A robot's shoulder is relieved by three nested compression springs in a swinging housing. Design that housing. Origin: on its swivel axis (x), with z along the pull rod towards the front.
- Swivel: two 40 mm pins in bushes 44 outside and 20 long. The supports' inner faces stand at x ±166, and the pins' 55 mm shoulders at x ±160.3.
- Springs: the largest is 228 mm outside and goes in from the front. A 230 mm plate on the rod runs back to z −223, and its screw head, 30 across, to z −235.
- Front cover: spigot 233.85, flange face at z 325, twelve M10 on 254.
- Rear cap: 152 mm across its flange, pressed into a 90 mm bore, face at z −252.
- Force: up to 27 kN from the cover to the swivel pins, changing with each move.
- Room: 310 mm square round the rod, apart from the swivel bosses.
- Air must pass in and out as the plate moves.
- Quantity: 1,500 a year.

The housing is a pot with two bosses, so it is sand-cast in ductile iron round a single core. The core leaves through both the front mouth and the rear opening, and is held at both ends while the metal is poured.

The barrel is 290 mm outside with an 11 mm wall. Its section of about 9,600 mm² carries 27 kN at under 3 MPa, so the wall is set by casting. Towards the front it thickens inward to give the twelve M10 threads metal. The 234 mm mouth lets the 228 mm spring pass with 3 mm all round.

Each swivel boss ends at x ±160, 6 mm off its support and 0.3 mm off the pin's shoulder, which keeps the drum from sliding sideways. A bush 40 by 20 mm takes half the force, 13.5 kN, at 17 MPa.

Ends, bosses and seats are machined, and the barrel's inside stays as cast. Two 6 mm holes beside the cap let the drum breathe. The front part has a square outside with rounded corners.

The model, in CadQuery:

```python
"""Balancer drum."""

import math
import cadquery as cq

PITCH = 1.5  # ISO 261 coarse, M10
STOCK = 4  # on cast faces that are machined
DRAFT = 1.5
LEAD_IN = 1  # chamfer at the mouth of a seat

DRUM_RADIUS, DRUM_WALL, DRUM_REAR, DRUM_FRONT, DRUM_MOUTH, DRUM_BOSS = 145, 11, -252, 325, 234, 160
BUSH_D = 44
BUSH_WIDTH = 20
DRUM_FLANGE = (280, 55)  # the square flange at the front: where it starts, and its corner radius


def round_body(profile):
    """A profile (radius, z) revolved about the z axis."""
    return cq.Workplane("XZ").polyline(profile).close().revolve(360, (0, 0, 0), (0, 1, 0))


def seat(d, depth):
    """The room of a seat, with its mouth at the origin and z pointing out of the metal."""
    r = d / 2
    return round_body([(0, 0), (0, -depth), (r, -depth), (r, -LEAD_IN), (r + LEAD_IN, 0)])


def drum_casting():
    start, corner = DRUM_FLANGE

    # barrel, with draft on its rear end
    rear, half = DRUM_REAR - 5, DRUM_RADIUS + 5
    side = rear + half * math.sin(math.radians(DRAFT))
    gable = (
        cq.Workplane("YZ")
        .polyline([(0, rear + 0.2), (half, side), (half, DRUM_FRONT), (-half, DRUM_FRONT), (-half, side)])
        .close()
        .extrude(half, both=True)
    )
    barrel = (
        cq.Workplane("XY", origin=(0, 0, rear))
        .circle(DRUM_RADIUS)
        .extrude(start + 20 - rear)
        .faces("<Z")
        .edges()
        .fillet(26)
        .intersect(gable)
    )

    # trunnion bosses, up to their machined faces
    boss = (
        cq.Workplane("XY")
        .polyline([
            (DRUM_BOSS - 36, 0),
            (DRUM_BOSS - 36, 72),
            (DRUM_BOSS - 10, 46),
            (DRUM_BOSS, 46 - 2 * 10 / 15),
            (DRUM_BOSS, 0),
        ])
        .close()
        .revolve(360, (0, 0, 0), (1, 0, 0))
        .edges(cq.selectors.NearestToPointSelector((DRUM_BOSS - 10, 0, 0)))
        .fillet(16)
    )

    # square flange, drafted both ways from the parting
    height = DRUM_FRONT + 5.5 - start
    flange = (
        cq.Workplane("XZ", origin=(0, 0, start + height / 2))
        .placeSketch(cq.Sketch().rect(2 * DRUM_RADIUS + 4, height).vertices().fillet(3))
        .extrude(DRUM_RADIUS + 4, taper=1.1)
        .mirror("XZ", union=True)
    )
    plan = (
        cq.Workplane("XY")
        .box(2 * DRUM_RADIUS + 6, 2 * DRUM_RADIUS + 4, 400, centered=(True, True, False))
        .edges("|Z")
        .fillet(corner)
    )
    slopes = (
        cq.Workplane("YZ")
        .polyline([(-165, start - 30), (165, start - 30), (140, DRUM_FRONT + 8), (-140, DRUM_FRONT + 8)])
        .close()
        .extrude(200, both=True)
    )
    flange = flange.intersect(plan).intersect(slopes)

    return barrel.union(boss).union(boss.mirror("YZ")).union(flange)


def drum_core():
    bore = DRUM_RADIUS - DRUM_WALL
    return (
        round_body([
            (0, DRUM_REAR + 16),
            (40, DRUM_REAR + 16),
            (bore, DRUM_REAR + 18),
            (bore, 262),
            (113, 288),
            (0, 288),
        ])
        .edges(cq.selectors.NearestToPointSelector((0, 0, DRUM_REAR + 18)))
        .fillet(14)
        .edges(cq.selectors.NearestToPointSelector((0, 0, 262)))
        .fillet(10)
    )


drum = drum_casting().cut(drum_core())

# front face and cover seat
drum = drum.cut(cq.Workplane("XY", origin=(0, 0, DRUM_FRONT)).circle(372 / 2).extrude(STOCK + 2))
drum = drum.cut(seat(DRUM_MOUTH, 50).translate((0, 0, DRUM_FRONT)))

# cap face and cap seat
drum = drum.cut(cq.Workplane("XY", origin=(0, 0, DRUM_REAR)).circle(156 / 2).extrude(-(STOCK + 2)))
drum = drum.cut(seat(90, 24).rotate((0, 0, 0), (1, 0, 0), 180).translate((0, 0, DRUM_REAR)))

# bush seats
bush_seat = seat(BUSH_D, BUSH_WIDTH).rotate((0, 0, 0), (0, 1, 0), 90).translate((DRUM_BOSS, 0, 0))
drum = drum.cut(bush_seat).cut(bush_seat.mirror("YZ"))

# threads M10 for the cover bolts
r, depth = 10 / 2, 16
core, drilled = r - PITCH / 2, depth + 2 * PITCH
thread = round_body([
    (0, 0),
    (0, -drilled - 0.6 * core),
    (core, -drilled),
    (core, -depth),
    (r, -depth),
    (r, 0),
]).val()
threads = (
    cq.Workplane("XY", origin=(0, 0, DRUM_FRONT))
    .polarArray(254 / 2, 15, 360, 12)
    .eachpoint(lambda place: thread.moved(place), True)
)
drum = drum.cut(threads)

# breather holes
drum = drum.cut(
    cq.Workplane("XY", origin=(0, 0, DRUM_REAR - 6))
    .pushPoints([(0, 190 / 2), (0, -190 / 2)])
    .circle(6 / 2)
    .extrude(25)
)

result = drum
```
